Hinged mesh doors cover the belt pulleys of a cutting machine, and this is the bottom bar in the side frame of such a door. From the frame's lower inner corner, it runs level for 383.8 mm along the outside. At that corner it meets an upright bar at a right angle; at the far corner a bar rises outward at 58° to the horizontal. All bars are welded into one flat frame with flush outer faces. Two short cross bars and two pieces of mesh are welded to it as well. Somebody may lean on it with 300 N. It is used indoors, among foam crumbs. With eight doors on a machine, plan for 240 a year.

A door should be light to swing, so the frame is thin square tube: 25.4 x 1.2 mm in S235, which welds easily to its neighbours and to the mesh. Leaning with 300 N at mid-length gives 300 x 384/4 = 29 N m, about 34 MPa.

Both ends are mitred so that the faces run through and the tube is closed against crumbs. The right-angled corner takes 45°. The other turns by 58°, so each bar there is cut at 29°. Outside, the bar measures 383.8 mm from corner to corner; inside, the two cuts leave 344.3 mm.

It needs no holes, since everything is welded on. Sawing is the only step before welding, and the whole door is powder-coated afterwards.

CAD program (OpenSCAD, mm):

```openscad
// Guard sill.

$fn = 96;

GUARD_TUBE = 25.4;
GUARD_WALL = 1.2;
GUARD_IN = 1115;
GUARD_OUT = 1735;
GUARD_LOW = 815;
GUARD_KNEE = 1193;
GUARD_SLOPE = 58;
GUARD_TOE = GUARD_OUT - (GUARD_KNEE - GUARD_LOW) / tan(GUARD_SLOPE);
TOE_MITRE = GUARD_SLOPE / 2;

// the mitre at each end
first = 45;
last = TOE_MITRE;

length = GUARD_TOE - GUARD_IN;
t = GUARD_TUBE;
eps = 1;

module rounded_square(size, r) {
    offset(r = r) square(size - 2 * r, center = true);
}

module tube_section(size, wall, r) {
    difference() {
        rounded_square(size, r);
        rounded_square(size - 2 * wall, r - wall);
    }
}

// side view of the bar between its two mitres
module mitred_outline() {
    low = -eps;
    high = t + eps;
    polygon([
        [low * tan(first), low],
        [length - low * tan(last), low],
        [length - high * tan(last), high],
        [high * tan(first), high]
    ]);
}

intersection() {
    translate([-t, t / 2, 0])
        rotate([90, 0, 90])
            linear_extrude(length + 2 * t)
                tube_section(t, GUARD_WALL, 2 * GUARD_WALL);
    linear_extrude(t + 2 * eps, center = true)
        mitred_outline();
}
```
